Five insulated wires, each 0.9 mm thick and lying side by side, leave a small servo through a notch in its end wall. A tug on them must not reach the solder joints inside. The wall is 1.3 mm thick. From the wall's outer face, the notch is 7.7 mm wide for the first 0.65 mm and 6.5 mm wide from there inward; it is 2.6 mm high, and a flat shell closes it from above. The wires can be threaded before they are soldered, and no glue is allowed. The truck it rides in is used outdoors. 200,000 pieces a year.

The closing case can do the gripping, if the part is soft and slightly too tall. It is moulded in TPE, 3.1 mm high for a 2.6 mm notch, so the shell above squeezes it by 0.5 mm onto the wires.

The wires pass through one flat slot, 4.5 x 0.9 mm, at mid-height. A single slot needs one slide in the mould, and all five wires are pressed together.

Friction holds the wires in the grommet, and shape holds the grommet in the wall. An inner head 7.7 mm wide and 1 mm thick overlaps the 6.5 mm notch by 0.6 mm a side and takes an outward pull. An outer flange of the same width fills the step in the notch, stops the grommet from sliding inward and lies flush with the wall.

The part in build123d (millimetres):

```python
"""Grommet. Strain relief; its outer face is at x = 0, its underside at z = 0. The waist sits in the notch."""

from math import radians, tan
from build123d import *

DRAFT = 0.6
WALL = 1.3
WIRE_COLOURS, WIRE_D = ("brown", "#f0a018", "white", "red", "black"), 0.9
NOTCH_W, NOTCH_MOUTH_W, NOTCH_H = 6.5, 7.7, 2.6
GROMMET_HEAD_T, GROMMET_SQUEEZE = 1, 0.5


def lean(height, angle=DRAFT):
    return height * tan(radians(angle))


head_x, height = WALL + lean(NOTCH_H), NOTCH_H + GROMMET_SQUEEZE
from_face = (Align.MIN, Align.CENTER)
with BuildPart() as grommet:
    with BuildSketch():
        Rectangle(head_x + GROMMET_HEAD_T, NOTCH_W, align=from_face)
        Rectangle(WALL / 2, NOTCH_MOUTH_W, align=from_face)
        with Locations((head_x, 0)):
            Rectangle(GROMMET_HEAD_T, NOTCH_MOUTH_W, align=from_face)
    extrude(amount=height)
    with BuildSketch(Plane.YZ):
        with Locations((0, height / 2)):
            SlotOverall(len(WIRE_COLOURS) * WIRE_D, WIRE_D)
    extrude(amount=head_x + GROMMET_HEAD_T, mode=Mode.SUBTRACT)

result = grommet.part
```
